Between a wire feeder's flexible liner and the rigid wire tube on a welding head we need a coupling that a welder can undo.

Measure from the coupling's front end, backward. In front, the tube enters 5.1 mm with a male M8 × 1 thread. An M8 nut sits on the tube right against your front face. The liner is 5 mm in diameter, comes from behind and must reach the tube's rear face. It has to be held against the pull of the feeder's hose. At the back, a liner nut with a female M10 × 1 thread, 8 mm deep, presses a rubber gland ring, 5 × 8.5 × 3.5, against your rear face. The nut must have a shoulder to stop on, 6.5 mm ahead of that face.

Conditions: workshop dust, frequent flexing. Make 1,500 a year.

One through-hole lines everything up: M8 × 1 thread in front, then 5.1 mm for the liner, which slides in until it meets the tube. The thread is 6.7 mm deep for the tube's 5.1 mm, followed by a relief for the tap.

The body is 12 mm hexagon bar, 19.6 mm long, so a spanner holds it while the nuts are turned. An M4 set screw holds the liner. It enters square to one flat, 9.6 mm from the front and clear of the tube's end. It has 3.4 mm of thread in the wall, nearly five turns.

Behind the hexagon comes a neck with the male M10 × 1 thread, 5 mm long after a 1.5 mm relief. The hexagon's end is the nut's shoulder. Brass C360 suits all this threading and drilling in one bar set-up, and nickel plating protects it.

CAD program (CadQuery, mm):

```python
"""Liner coupling."""

from math import cos, radians, sin, sqrt
import cadquery as cq

COUPLING_L = 19.6
COUPLING_AF = 12
LINER_SCREW_X = 9.6
LINER_WAY = cq.Vector(0, -cos(radians(30)), sin(radians(30)))

# (x, diameter), from front to back
outside = [(0, 11.8), (0.6, 13.9), (COUPLING_L - 0.6, 13.9), (COUPLING_L, 11.8), (COUPLING_L, 8.6), (COUPLING_L + 1.5, 8.6),
           (COUPLING_L + 1.5, 10), (COUPLING_L + 5.8, 10), (COUPLING_L + 6.5, 8.6)]
inside = [(0, 8), (6.7, 8), (6.7, 7), (8.2, 7), (8.2, 5.1), (COUPLING_L + 6.5, 5.1)]

turned = (
    cq.Workplane("XY")
    .polyline([(x, d / 2) for x, d in outside + inside[::-1]])
    .close()
    .revolve(360, (0, 0, 0), (1, 0, 0))
)
hexagon = cq.Workplane("YZ").polygon(6, 2 * COUPLING_AF / sqrt(3)).extrude(COUPLING_L + 6.5)

liner_screw = (
    cq.Workplane(cq.Plane(
        origin=cq.Vector(LINER_SCREW_X, 0, 0) + LINER_WAY * (COUPLING_AF / 2),
        xDir=(1, 0, 0),
        normal=LINER_WAY * -1,
    ))
    .circle(4 / 2)
    .extrude(5.3)
)

result = turned.intersect(hexagon).cut(liner_screw)
```
